A guide robot's 190 g laser scanner needs a seat on the base plate, just behind the front bumper. We need 120 a year.

Datum: the plate's top face, on the scanner's axis; the front is -y.
- Scanner: 76 mm round base, 17 mm above the plate, with four M3 threads on a 36 mm square underneath.
- Plate: M4 threads at x ±54, y -18, reached from straight above with the scanner in place.
- Two M5 screw tips end at the plate's top face at x ±55, y 1.
- A bump switch stands in front, x -37 to -9, y -57 to -41, 10.3 mm high. Its two M3 screw heads, at x -34 and -12, rise to 13.3. Scanner and seat must slide out forwards over it as one unit.
- Indoors, with knocks from sills and the bumper.

The unit has to slide over the switch, so the seat is a bridge: a top, two legs and two outward feet. I bend it from 1.5 mm S235, laser cut and zinc plated. That is ample for 190 g and needs no tooling.

The top's underside is at 15.5 mm, 2.2 above the switch's screw heads. The scanner's own screw heads hang to 12.5, but pass between those. The legs' inner faces are 82.5 mm apart, well outside the switch. Across the legs the top is flat for 79.5 mm, so the 76 mm base rests clear of the bends. It is 50 mm deep, enough for the 36 mm screw square.

The feet reach to x ±62. Their 4.5 mm holes lie outside the scanner's edge, so a driver comes straight down. A 7 mm hole in each foot clears an M5 tip that may stand slightly proud.

The part in build123d (millimetres):

```python
"""Lidar bracket."""

import math
from functools import cache
from build123d import *

PLATE_Z = 79
PLATE_T = 5
PLATE_TOP = PLATE_Z + PLATE_T
CASTORS = [(s * x, y) for s in (1, -1) for x, y in ((135, -174), (140, 170))]  # x and y from the robot's middle, as for ANTI_TIP and the LIDAR places
CASTOR_HOLES = 38
ANTI_TIP = [(s * x, y) for s in (1, -1) for x, y in ((74, -228), (58, 230))]
TRAY_T = 1.5
LIDAR_Y = -210
LIDAR_Z = 101
LIDAR_HOLES = 36
LIDAR_FEET = (54, -228)
HIGH = (Align.CENTER, Align.CENTER, Align.MAX)
CLEAR = {3: 3.4, 4: 4.5, 5: 5.5, 6: 6.6, 8: 9}
BEND_R = {6: 8, 8: 18}  # inside radius in thick plate; in sheet it is one thickness
_tray = TRAY_T / 2
_seat = LIDAR_Z - PLATE_TOP - _tray
LIDAR_FOLD = (Plane.XZ, [(-62, _tray), (-42, _tray), (-42, _seat), (42, _seat), (42, _tray), (62, _tray)], TRAY_T)


def grid(width, height, x=0, y=0):
    return [(x + i * width / 2, y + j * height / 2) for i in (-1, 1) for j in (-1, 1)]


def bore(places, d, depth, both=False, mode=Mode.SUBTRACT):
    """Holes (or bosses) that go down each place's z axis."""
    with Locations(*places):
        Cylinder(d / 2, depth * (2 if both else 1), align=Align.CENTER if both else HIGH, mode=mode)


def on_level(points, z, turn=Rot()):
    return [Pos(x, y, z) * turn for x, y in points]


def bent_profile(fold, grow=0):
    """The section of a bent sheet: one thickness throughout, round in the bends. grow: room on each side."""
    plane, line, t = fold
    radius, t = BEND_R.get(t, t) - grow, t + 2 * grow
    points = [Vector(*p) for p in line]
    ways = [(b - a).normalized() for a, b in zip(points, points[1:])]
    left = [Vector(-w.Y, w.X) for w in ways]
    mitres = [left[0], *((a + b) / (1 + a.dot(b)) for a, b in zip(left, left[1:])), left[-1]]
    with BuildSketch(plane) as sketch:
        Polygon(*(p - m * t / 2 for p, m in zip(points, mitres)), *[p + m * t / 2 for p, m in zip(points, mitres)][::-1], align=None)
        for p, m, a, b in zip(points[1:], mitres[1:], ways, ways[1:]):
            inward = m * math.copysign(t / 2, a.cross(b).Z)
            fillet(sketch.vertices().sort_by_distance(p + inward)[0], radius)
            fillet(sketch.vertices().sort_by_distance(p - inward)[0], radius + t)
    return sketch.sketch


CASTOR_SCREWS = [p for x, y in CASTORS + ANTI_TIP for p in grid(CASTOR_HOLES, CASTOR_HOLES, x, y)]
LIDAR_SCREWS = [(s * LIDAR_FEET[0], LIDAR_FEET[1]) for s in (-1, 1)]


@cache
def make_lidar_bracket():
    with BuildPart() as part:
        extrude(bent_profile(LIDAR_FOLD), 25, both=True)
        bore(on_level([(x, y - LIDAR_Y) for x, y in LIDAR_SCREWS], TRAY_T), CLEAR[4], TRAY_T)
        bore(on_level([(x, y - LIDAR_Y) for x, y in CASTOR_SCREWS if math.hypot(x, y - LIDAR_Y) < 60], TRAY_T), 7, TRAY_T)  # over the tips of two anti-tip wheel screws
        bore(on_level(grid(LIDAR_HOLES, LIDAR_HOLES), LIDAR_Z - PLATE_TOP), CLEAR[3], TRAY_T)
    return part.part


result = make_lidar_bracket()
```
